Two flat links keep a toy dinosaur's head level, and each end of a link turns on one of these pins.

- The link is 3.0 mm thick with a 2.2 mm hole. It turns by up to 70° and must not slip off.
- The pin is held by an ABS boss, 5.4 mm across at its smallest, with a 1.98 mm bore 4.7 mm deep.
- 0.2 mm lies between boss and link.
- Load across the pin: up to 10 N, when a child pushes on the snout.
- Once fitted it is never removed, and must not work loose.
- 400,000 a year, four to a toy.

At 400,000 a year a pin with a head is cheapest cold headed from wire, with no chips and no second part to retain the link. C10C steel is soft enough for that and strong enough here: 10 N at 1.7 mm from the boss gives 17 / 0.785 = 22 MPa in a 2 mm shank.

The shank is 8 mm long. Play of 0.1 mm, the 3.0 mm link and the 0.2 mm gap use 3.3 mm, so 4.7 mm goes into the boss. The part that grips is knurled, because a smooth pin could creep out of the plastic as the link rocks. The rest stays smooth for the link to run on.

The head is 4.4 mm across and 0.8 mm high. It overlaps the 2.2 mm hole by 1.1 mm all round. A 0.3 mm chamfer leads the tip into the bore.

CAD program (FreeCAD, mm):

```python
"""Link pin."""

import FreeCAD as App
import Part
from FreeCAD import Vector

PIN, PIN_HEAD_H, PIN_RIM = 2, 0.8, 1.2  # the head stands out so far all round
LINK_PIN = (PIN, 8, 4.6)


def outline(path):
    """A closed face in the XZ plane through corners."""
    points = [Vector(x, 0, z) for x, z in path]
    return Part.Face(Part.makePolygon(points + points[:1]))


def pin(d, length, grip):
    """Cold headed. The shank is drawn smooth: the knurl, which runs from the tip over the length grip, is not modelled. The head bears on z = 0."""
    return outline(pin_profile(d, length)).revolve(Vector(0, 0, 0), Vector(0, 0, 1), 360)


def pin_profile(d, length):
    r, head = d / 2, d / 2 + PIN_RIM
    return [(0, -length), (r - 0.3, -length), (r, 0.3 - length), (r, 0), (head, 0), (head, PIN_HEAD_H - 0.3), (head - 0.3, PIN_HEAD_H), (0, PIN_HEAD_H)]


result = pin(*LINK_PIN)
Part.show(result)
```
